Design the outside half of a small robot's omni wheel; 1,500 a year, moulded without slides. It closes over eight rollers whose axes lie in the joint plane. With the wheel's centre in that plane as datum, the axes are tangents to a 21.5 mm radius, at 22.5° and every 45° on. A roller is 10 mm in diameter with a hard core 12.8 mm long, on a 2 x 16 mm steel pin. The mating half has pegs, 2 mm across and 2 mm long, on a 12.45 mm radius at 0°, 120° and 240°. On the same radius, at 90°, 210° and 330°, it has holes 7.3 mm deep for 2.2 x 13 mm tapping screws with heads 4.2 mm across and 1.8 mm high. A hub screw with a 4.2 mm head, and its driver, must pass through the centre. The floor comes within 26 mm of the axle, the outside face may stand up to 10 mm from the joint, and a roller can carry 42.5 N.

The joint plane is also the mould's parting plane, so the roller pockets and half-round pin seats come out straight, with 1° of draft. Black ABS suits thin walls and holds the steel pins at about 8 MPa under the full load at a roller's middle. As the wheel rolls on, the load moves up to 4.6 mm along the pin, and the nearer end then bears about 34 N on 2 x 1.4 mm, or 12 MPa, which ABS still carries well below its yield of some 40 MPa.

The screws set the width. Their heads sit 6 mm above the joint, which sends 7 mm of screw into the 7.3 mm holes. With the half 8 mm wide, the 1.8 mm heads end 0.2 mm below the face. The head seats widen outward, so they draw with the mould.

A ring groove from the outside leaves a 2.2 mm floor, crossed by three spokes and three screw bosses. The peg holes are 2.2 mm across.

The central bore averages 6.6 mm at the face and lets the hub screw and driver through. Its 24 serrations carry no torque; their roots are rounded so that no crack starts there. The rim falls from 25.3 mm radius at the joint to about 24 mm near the face, clear of the floor.

The part in FreeCAD (millimetres):

```python
"""Wheel outer half."""

import math
import FreeCAD as App
import Part
from FreeCAD import Vector

DRAFT, ROOT_R = 1, 0.6  # of the moulded wheel halves and hub: draft and inside corners
WHEEL_R = 26.5  # over the rollers
HALF_W = 8  # a wheel is two halves
RIM = [(25.3, 0), (25.25, 1.3), (24.4, 3.4), (24, HALF_W)]  # radius and height of the crowned rim
RIM_EDGE = 0.8
ROLLERS = 8
ROLLER_D = 10
ROLLER_R = WHEEL_R - ROLLER_D / 2  # circle of the roller axes
SEAT_D, SEAT_L = 2.15, 16.4  # the roller pin's seat between the halves
POCKET_L, POCKET_DEEP, POCKET_FLOOR, POCKET_CORNER = 13.2, 5.7, 15.9, 1.4
GROOVE_IN, GROOVE_OUT, GROOVE_FLOOR = 10.7, 14.2, 2.2
GROOVE_R = (GROOVE_IN + GROOVE_OUT) / 2
SPOKE_W, SPOKE_TOP, SPOKE_AT = 2.6, 7.3, 40
BORE_D = 6.6
SERRATIONS, SERRATION_H = 24, 0.4  # of the outer half's bore
SERRATION_R = 0.3  # their roots are round, so that no crack starts there
CORE_IN, CORE_OUT = 5.2, 8.7  # hollow of the hub
WHEEL_SCREWS, WHEEL_SCREW_AT, WHEEL_SCREW_Z = 3, 90, 6
TAPPING_HOLE = 2.5
TAPPING_SEAT = 4.7
DOWEL_D = 2
DOWEL_AT = 0

ORIGIN, AXIS = Vector(0, 0, 0), Vector(0, 0, 1)


def lean(height):
    return height * math.tan(math.radians(DRAFT))


def polar(shape, count, start):
    """Copies of a shape, evenly spaced around the wheel axis."""
    return [shape.rotated(ORIGIN, AXIS, start + 360 / count * k) for k in range(count)]


def rounded_wire(points, corners, radius):
    """Closed outline through the points, with the corners of the given indices rounded."""
    spans, arcs = [], {}
    for i, point in enumerate(points):
        if i not in corners:
            spans.append((point, point))
            continue
        back = (points[i - 1] - point).normalize()
        ahead = (points[(i + 1) % len(points)] - point).normalize()
        half_angle = back.getAngle(ahead) / 2
        reach = radius / math.tan(half_angle)
        middle = point + (back + ahead).normalize() * (radius / math.sin(half_angle) - radius)
        start, end = point + back * reach, point + ahead * reach
        spans.append((start, end))
        arcs[i] = Part.Arc(start, middle, end).toShape()
    edges = []
    for i, (start, end) in enumerate(spans):
        if i in arcs:
            edges.append(arcs[i])
        edges.append(Part.LineSegment(end, spans[(i + 1) % len(spans)][0]).toShape())
    return Part.Wire(edges)


def tapered_prism(points, height):
    """Prism on a convex, counterclockwise outline that narrows upward by the draft."""
    count = len(points)
    top = []
    for i, point in enumerate(points):
        a = (point - points[i - 1]).normalize()
        b = (points[(i + 1) % count] - point).normalize()
        inset = (b - a) * (lean(height) / a.cross(b).z)
        top.append(point + inset + Vector(0, 0, height))
    outlines = [points[::-1], top]  # all faces look outward
    outlines += [[points[i - 1], points[i], top[i], top[i - 1]] for i in range(count)]
    faces = [Part.Face(Part.makePolygon(outline + outline[:1])) for outline in outlines]
    return Part.makeSolid(Part.makeShell(faces))


def groove_block(width, height):
    """Tapered block across the groove, on the x axis."""
    x1, x2, y = GROOVE_R - 3, GROOVE_R + 3, width / 2
    return tapered_prism([Vector(x1, -y, 0), Vector(x2, -y, 0), Vector(x2, y, 0), Vector(x1, y, 0)], height)


def ring_groove(inner, outer, mouth, floor):
    """A ring groove that narrows from its mouth to its floor."""
    taper = lean(abs(mouth - floor))
    points = [Vector(inner, 0, mouth), Vector(outer, 0, mouth),
              Vector(outer - taper, 0, floor), Vector(inner + taper, 0, floor)]
    return Part.Face(rounded_wire(points, (2, 3), ROOT_R)).revolve(ORIGIN, AXIS, 360)


def wheel_skin():
    """A wheel half as its outer mould half forms it: z = 0 is the seam, +z the flat face."""
    groove = ring_groove(GROOVE_IN, GROOVE_OUT, HALF_W, GROOVE_FLOOR)
    spokes = polar(groove_block(SPOKE_W, SPOKE_TOP), WHEEL_SCREWS, SPOKE_AT)
    # screw bosses
    bosses = polar(groove_block(TAPPING_SEAT + 0.5, WHEEL_SCREW_Z), WHEEL_SCREWS, WHEEL_SCREW_AT)
    groove = groove.cut(spokes + bosses)

    points = [Vector(r, 0, z) for r, z in [(0, 0)] + RIM + [(0, HALF_W)]]
    skin = Part.Face(rounded_wire(points, (len(RIM),), RIM_EDGE)).revolve(ORIGIN, AXIS, 360)
    skin = skin.cut(groove)
    seat = Part.makeCone(TAPPING_SEAT / 2, TAPPING_SEAT / 2 + lean(HALF_W), HALF_W,
                         Vector(GROOVE_R, 0, WHEEL_SCREW_Z))
    return skin.cut(polar(seat, WHEEL_SCREWS, WHEEL_SCREW_AT)).removeSplitter()


def wheel_hollows():
    """What is open toward the seam: roller pockets, pin seats and the hollow of the hub."""
    end, corner = POCKET_L / 2, POCKET_CORNER
    floor_end = end - corner * math.tan(math.pi / ROLLERS)  # the corners leave an even wall between two pockets
    pocket = tapered_prism([
        Vector(POCKET_FLOOR, -floor_end, 0), Vector(POCKET_FLOOR + corner, -end, 0), Vector(WHEEL_R + 1, -end, 0),
        Vector(WHEEL_R + 1, end, 0), Vector(POCKET_FLOOR + corner, end, 0), Vector(POCKET_FLOOR, floor_end, 0),
    ], POCKET_DEEP)
    edges = [e for e in pocket.Edges if e.CenterOfMass.z > 1 and e.CenterOfMass.x < WHEEL_R]
    pocket = Part.makeSolid(pocket.makeFillet(ROOT_R, edges).Shells[0])
    seat = Part.makeCylinder(SEAT_D / 2, SEAT_L, Vector(ROLLER_R, -SEAT_L / 2, 0), Vector(0, 1, 0))
    pocket = pocket.fuse(seat)
    return polar(pocket, ROLLERS, 180 / ROLLERS) + [ring_groove(CORE_IN, CORE_OUT, 0, POCKET_DEEP)]


def outer_half_skin():
    sections = []
    for z in (0, HALF_W):  # serrated bore
        radius = BORE_D / 2 - lean(HALF_W - z)
        points = []
        for k in range(2 * SERRATIONS):
            r, angle = radius + (-1) ** k * SERRATION_H / 2, math.pi * k / SERRATIONS
            points.append(Vector(r * math.cos(angle), r * math.sin(angle), z))
        sections.append(rounded_wire(points, range(0, 2 * SERRATIONS, 2), SERRATION_R))
    return wheel_skin().cut(Part.makeLoft(sections, True, True))


half = outer_half_skin().cut(wheel_hollows())
tapping_hole = Part.makeCone(TAPPING_HOLE / 2 + lean(WHEEL_SCREW_Z), TAPPING_HOLE / 2, WHEEL_SCREW_Z,
                             Vector(GROOVE_R, 0, 0))
half = half.cut(polar(tapping_hole, WHEEL_SCREWS, WHEEL_SCREW_AT))
dowel_hole = Part.makeCylinder(DOWEL_D / 2 + 0.1, HALF_W + 2, Vector(GROOVE_R, 0, -1))
half = half.cut(polar(dowel_hole, WHEEL_SCREWS, DOWEL_AT))

result = half.removeSplitter()
Part.show(result)
```
